In vacuum no air cools a satellite's image processor, so its 1 W must flow into the camera's aluminium bracket with a rise of 3 K at most. Take the datum on the bracket's face, midway between two M2.5 clearance holes at (4.5, -4.5) and (-4.5, 4.5) mm; 10 mm screws come through its 6 mm thickness. The processor's lid, 23 mm square, faces the bracket at a height of 13.5 mm, centred on (-2, -1.5). A thermal pad of 5 W/mK, cut to suit, goes against the lid: 2 mm thick, pressed to 1.5. A lens flange of 50 mm diameter and 8 mm height is centred on (-27, -27), with a 34 mm square board above it. One piece is needed a year, for launch at 60 g.

The gap less the pressed pad is 13.5 - 1.5 = 12 mm, so the piece is a solid block of that height. A block as wide as the lid would run into the lens flange. At 16 mm square with 2 mm corners it clears the flange by 2.7 mm and the board by over 3 mm, and its whole end still lies on the lid.

At 1 W the pad takes 0.0015 / (5 × 0.000256) = 1.2 K, and 12 mm of 6061 adds 0.3 K. That leaves half of the 3 K for the contact faces. Copper would save only a fraction of the 0.3 K and weigh three times the block's 8 g.

It is milled from bar. Two blind M2.5 threads, 5 mm deep, take the 4 mm of screw that comes through the bracket; the pad's end stays unbroken.

The part in CadQuery (millimetres):

```python
"""Heat spreader; z = 0 lies on the bracket's face, and the block reaches toward the processor, to z = -12."""

import cadquery as cq

CAMERA_POST = -96
WHEEL_POST = -52
BOARD_T = 1.6
SHIM_GAP = 3
GAP = 15
BRACKET_T = 6
WHEEL_FACE, CAMERA_FACE = WHEEL_POST + BRACKET_T / 2, CAMERA_POST + BRACKET_T / 2
STACK = {"transmitter": WHEEL_FACE - BRACKET_T - SHIM_GAP}  # where each board's underside lies along the satellite, square to the bracket's face; the parts face the camera
STACK["payload"] = STACK["transmitter"] - BOARD_T - GAP
MODULE_H = 3.3
SPREADER_W = 16
SPREADER_SCREW = 4.5
PAD_SQUEEZED = 1.5
SPREADER_H = STACK["payload"] - BOARD_T - MODULE_H - PAD_SQUEEZED - CAMERA_FACE
PITCH = {1.6: 0.35, 2: 0.4, 2.5: 0.45, 3: 0.5, 4: 0.7}  # ISO metric coarse
SPREADER_SCREWS = [(s * SPREADER_SCREW, -s * SPREADER_SCREW) for s in (-1, 1)]


def hole(points, d, depth):
    """The cutter for plain holes that go in along -z of each place."""
    return cq.Workplane("XY").pushPoints(points).circle(d / 2).extrude(-depth)


def tapped(points, d, depth):
    """The cutter for blind threads, with the core hole three pitches deeper."""
    return hole(points, d, depth).union(hole(points, d - PITCH[d], depth + 3 * PITCH[d]))


spreader = (
    cq.Workplane("XY")
    .rect(SPREADER_W, SPREADER_W)
    .extrude(-SPREADER_H)
    .edges("|Z")
    .fillet(2)
    .cut(tapped(SPREADER_SCREWS, 2.5, 5))
)

result = spreader
```
